- Front guard of a 1.74 kg floor robot that hits furniture at 0.23 m/s. It moves 4 mm back and at most 3 mm sideways.
- Datum: the floor and the body's upright axis.
- Body wall behind it: radius 128.5 mm, 35 to 71 mm high. Above 72 mm the wall steps in to radius 120.
- It slides on the body's rim, 35 mm high, in front, and at each side on a lug level with the rim, 2.4 mm thick, 36 mm ahead of the axis, 122 to 129 mm out. Above them the wall has openings 2.6 mm high: 19 mm wide in front, and from 27 to 43 mm ahead at each side.
- Two springs, 5.5 mm inside, push it forward at 24 mm each side, 38.5 high, 134.5 ahead; 1.2 to 2 N each.
- Switch levers wait 48.7 mm each side, 106.6 ahead, 40 high.
- The body wall is also open from the rim up to 43 mm: 12.5 mm wide round each spring, and 9 mm wide, centred 49.75 mm each side, on the way to the levers.
- A strip closes it below at 24 mm, on four 2.2 mm screws at radius 135.5, 10.3° and 59.7° from the crosswise line.
- Stay inside radius 143 and below 80 mm.
- 60,000 a year.

A knock brings ½ × 1.74 × 0.23² = 46 mJ. The springs take 2 × 1.6 N × 4 mm = 13 mJ, so the guard itself must pass on the rest. Four upright ribs, 12 and 70 mm each side of the middle, end 4 mm short of the body wall and meet it flush. Two flat ribs stop it at the flanks, where their rear tips touch first, after 2.8 mm.

It is an ABS moulding with a 2.8 mm skin, about 1.5 mm in the set-back skirt below 28.5 mm, and an outer radius of 140.5 mm. The top lip reaches in to radius 126.5, which still leaves 2.5 mm to the upper wall at full travel. Three shelves, 1.85 mm thick, carry it on the rim and the two lugs. Spigots of 4.7 mm centre the springs, and two fingers, 2 by 4 mm, reach the levers.

The mould parts at the widest line, 30 mm up. Shelves, ribs, spigots and fingers all point rearward, so one large slide frees the inside.

The model, in CadQuery:

```python
"""Bumper. The front is -y, the floor is z = 0, and the body's axis stands at x = 0, y = 3."""

import math
import cadquery as cq

SKIN = 2.8
THIN = 1.5
DRAFT = 0.8
SMALL_PILOT = 1.7
SMALL_BOSS = 4.6
MIDDLE_Y = 3
BODY_R = 139
RIM_Z = 30
SEAM = 35
SHOULDER_Z = 72
EDGE_R = 136.5
EDGE_Z = 76.5
TOP = 79.5
NOSE_R = 128.5
LEDGE_Z = 72
BUMPER_R, BUMPER_Z, BUMPER_LIP_R, BUMPER_TOP, BUMPER_TRAVEL = 140.5, 24, 126.5, 78.5, 4
BUMPER_END = [(-150, -2.5), (-150, -150), (150, -150), (150, -2.5), (110, -12.5), (-110, -12.5)]
STRIP_SCREW_R = 135.5
STRIP_SCREW_ANGLES = (10.3, 59.7, 120.3, 169.7)
SKIRT_STEP, SIDE_TRAVEL = 1.1, 3  # the lower edge is set back; how far a knock from the side moves the bumper
LUG_Y = -33
FORK_X = (124.8, 129.5)
SHELF_Z, FRONT_SHELF = (SEAM + 0.15, SEAM + 2), (6, -122)  # three shelves carry the bumper on the chassis rim and its two lugs
BUMPER_STOP_X, BUMPER_STOP_Z, SIDE_STOP_X = (12, 70), (46, 62), (108, 126)
BUMP_SPRING_X, BUMP_SPRING_Z, BUMP_SPRING_Y, BUMP_SPRING_D = 24, 38.5, (-131.5, -107.5), 6.5
BUMP_SWITCH_AT, BUMP_SKEW, FINGER_AT = (50, -96, 37.1), 40, 12  # the switches are turned to feel knocks from ahead and from the side
SWITCH = (12.8, 6.5, 5.8)
LEVER_PIVOT = (-5.5, -1.0)
LEVER_SWING = 18


def polar(r, angle, at=(0, 0)):
    return at[0] + r * math.cos(math.radians(angle)), at[1] + r * math.sin(math.radians(angle))


STRIP_SCREWS = [polar(STRIP_SCREW_R, -angle, (0, MIDDLE_Y)) for angle in STRIP_SCREW_ANGLES]


def cylinder(r, z0, z1, angle=0):
    """A disc about the body's axis at z0 drawn up to z1, narrowing by the draft angle."""
    return cq.Workplane("XY", origin=(0, MIDDLE_Y, z0)).circle(r).extrude(z1 - z0, taper=angle)


def turned(points, y):
    """A section (radius, z) revolved about an upright axis."""
    return cq.Workplane("XZ", origin=(0, y, 0)).polyline(points).close().revolve(360, (0, 0, 0), (0, 1, 0))


def rib(x0, x1, z0, z1, y0, y1, angle):
    """A front section (x, z) at y0 drawn forward to y1, widening by the draft angle."""
    length = y0 - y1
    growth = 2 * length * math.tan(math.radians(angle))
    return (
        cq.Workplane("ZX", origin=((x0 + x1) / 2, y1, (z0 + z1) / 2))
        .rect(z1 - z0 + growth, x1 - x0 + growth)
        .extrude(length, taper=angle)
    )


def bumper_section(t):
    """The outer shape of the bumper, t inside its skin."""
    edge = EDGE_R + BUMPER_R - BODY_R
    slope = (BUMPER_TOP - EDGE_Z) / (edge - BUMPER_LIP_R)
    corners = [
        (-t, BUMPER_Z - 5, 0),
        (BUMPER_R - 2, BUMPER_Z - 5, 0),
        (BUMPER_R, RIM_Z, 0),
        (BUMPER_R - 0.6, SHOULDER_Z, 6),
        (edge, EDGE_Z, 2.5),
        (100, BUMPER_TOP + slope * (BUMPER_LIP_R - 100), 0),
        (-t, 90, 0),
    ]
    points = [cq.Vector(x, z) for x, z, _ in corners]
    section = cq.Workplane("XZ", origin=(0, MIDDLE_Y, 0))
    for k, corner in enumerate(corners):
        a = (points[k] - points[k - 1]).normalized()
        b = (points[(k + 1) % len(points)] - points[k]).normalized()
        at = points[k] + cq.Vector(-a.y - b.y, a.x + b.x) * (t / (1 + a.dot(b)))
        radius = corner[2] - t
        if k == 0:
            section = section.moveTo(at.x, at.y)
        elif radius > 0.3:
            run = radius * math.tan(a.getAngle(b) / 2)
            start, end = at - a * run, at + b * run
            section = section.lineTo(start.x, start.y).tangentArcPoint((end.x, end.y), relative=False)
        else:
            section = section.lineTo(at.x, at.y)
    return section.close().revolve(180, (0, 0, 0), (0, -1, 0))


def finger_tip():
    """Where the right finger's inner corner touches the free lever of its switch."""
    seat = cq.Location((BUMP_SWITCH_AT[0], BUMP_SWITCH_AT[1], 0), (0, 0, 1), BUMP_SKEW)
    lever = cq.Location((-LEVER_PIVOT[0], LEVER_PIVOT[1], 0), (0, 0, 1), LEVER_SWING)
    return (seat * lever * cq.Location((-FINGER_AT, -0.3, 0))).toTuple()[0]


def make_fittings():
    """Screw bosses, spring seats, switch fingers and the shelves that slide on the chassis rim and its lugs"""
    # Spring seats
    fittings = (
        cq.Workplane("XZ", origin=(BUMP_SPRING_X, BUMP_SPRING_Y[0], BUMP_SPRING_Z))
        .circle((BUMP_SPRING_D + 1) / 2)
        .extrude(BUMP_SPRING_Y[0] + 140, taper=-1)
    )
    fittings = fittings.union(
        cq.Workplane("ZX", origin=(BUMP_SPRING_X, BUMP_SPRING_Y[0] - 1, BUMP_SPRING_Z))
        .circle((BUMP_SPRING_D - 1.8) / 2)
        .extrude(6, taper=4)
    )

    # Switch fingers and side shelves
    tip_x, tip_y, _ = finger_tip()
    finger_z = BUMP_SWITCH_AT[2] + SWITCH[2] / 2
    fittings = fittings.union(rib(tip_x, tip_x + 2, finger_z - 2, finger_z + 2, tip_y, -135, 0.6))
    fittings = fittings.union(rib(FORK_X[0], 140, *SHELF_Z, LUG_Y + 3, LUG_Y - 25, 0.5))

    # Two flat ribs meet the shell's flanks at the end of the side travel
    fittings = fittings.union(
        rib(*SIDE_STOP_X, BUMPER_STOP_Z[1] - THIN, BUMPER_STOP_Z[1], -30, -90, 0.5)
        .cut(cylinder(NOSE_R - 0.4 + SIDE_TRAVEL, SEAM, TOP))
    )

    # Four ribs meet the shell's nose at the end of the travel, and take the knock
    nose = turned(
        [(0, SEAM), (NOSE_R, SEAM), (NOSE_R - 0.6, LEDGE_Z - 0.6), (0, LEDGE_Z - 0.6)],
        MIDDLE_Y - BUMPER_TRAVEL,
    )
    for x in BUMPER_STOP_X:
        y = 5 + MIDDLE_Y - math.sqrt(NOSE_R**2 - x**2) - BUMPER_TRAVEL
        fittings = fittings.union(rib(x - 0.7, x + 0.7, *BUMPER_STOP_Z, y, -140, 0.6).cut(nose))

    fittings = fittings.mirror("YZ", union=True)

    # Front shelf and screw bosses
    fittings = fittings.union(rib(-FRONT_SHELF[0], FRONT_SHELF[0], *SHELF_Z, FRONT_SHELF[1], -140, 0.5))
    for angle in STRIP_SCREW_ANGLES:
        x, y = polar(STRIP_SCREW_R + 1.5, -angle, (0, MIDDLE_Y))
        fittings = fittings.union(
            cq.Workplane("XY", origin=(x, y, BUMPER_Z))
            .slot2D(SMALL_BOSS + 3, SMALL_BOSS, -angle)
            .extrude(RIM_Z - BUMPER_Z, taper=-DRAFT)
        )
    return fittings.intersect(bumper_section(1))


def make_bumper():
    bumper = bumper_section(0).cut(bumper_section(SKIN))
    bumper = bumper.cut(cylinder(BUMPER_R - SKIN + 0.15, BUMPER_Z - 1, RIM_Z, DRAFT))
    skirt = BUMPER_R - SKIRT_STEP
    bumper = bumper.cut(
        turned(
            [(skirt - 0.15, BUMPER_Z - 1), (skirt, RIM_Z - 1.5), (BUMPER_R + 1, RIM_Z - 0.5), (BUMPER_R + 1, BUMPER_Z - 1)],
            MIDDLE_Y,
        )
    )
    bumper = bumper.intersect(
        cq.Workplane("XY", origin=(0, 0, BUMPER_Z))
        .polyline(BUMPER_END)
        .close()
        .extrude(TOP + 5 - BUMPER_Z, taper=0.6)
    )
    bumper = bumper.cut(cylinder(BUMPER_LIP_R, EDGE_Z - 5, TOP + 10))
    bumper = bumper.union(make_fittings())
    pilots = (
        cq.Workplane("XY", origin=(0, 0, BUMPER_Z - 1))
        .pushPoints(STRIP_SCREWS)
        .circle(SMALL_PILOT / 2)
        .extrude(RIM_Z + 0.01 - (BUMPER_Z - 1))
    )
    return bumper.cut(pilots)


result = make_bumper()
```
